- Ties the two sides of a ride's steel seat frame together at three places: low in front, low behind and at the top of the back. One part should serve all three.
- The sides' inner faces are 360 mm apart everywhere. At the top they are uprights 40 mm deep.
- The top place is the worst. Two lugs, each 63.5 mm from the middle, carry a hinged helmet.
- Someone pulls down on the helmet with 500 N, 624 mm ahead of the part's axis; the helmet adds 177 N at 105 mm. A lock passes the whole moment into one lug.
- At the top, a cover begins 26 mm behind the part's axis.
- Outdoors, under covers. 600 a year.

The top place decides the section. The pull and the helmet's weight twist the rail with 312 + 19 = 331 N m, all at one lug, and the nearer end takes about two thirds of it, 224 N m. In a 40 × 40 × 2 square tube that is 224,000 / (2 × 38² × 2) = 39 MPa in shear. Bending under 677 N at mid-span adds 17 MPa. An open channel of the same wall would twist far more, so the section is closed.

At 40 mm it matches the depth of the uprights, and its rear face stays 6 mm clear of the cover. Its flat sides also give the lugs square faces to grip and weld to, which a round tube would not.

All three places have the same gap, so one plain length of 360 mm, sawn square from S235, does for all. It has no holes and is powder-coated with the welded frame.

CAD program (CadQuery, mm):

```python
"""Seat cross rail. It lies along z from one end at z = 0, so its middle is at z = 180."""

import cadquery as cq

TUBE, TUBE_WALL = 40, 2  # square tube: width and wall
SEAT_RAIL_X = 200

SEAT_INSIDE = SEAT_RAIL_X - TUBE / 2


def square_tube(length, size=TUBE, wall=TUBE_WALL):
    outside = cq.Workplane("XY").rect(size, size).extrude(length).edges("|Z").fillet(2 * wall)
    inside = cq.Workplane("XY").rect(size - 2 * wall, size - 2 * wall).extrude(length).edges("|Z").fillet(wall)
    return outside.cut(inside)


result = square_tube(2 * SEAT_INSIDE)
```
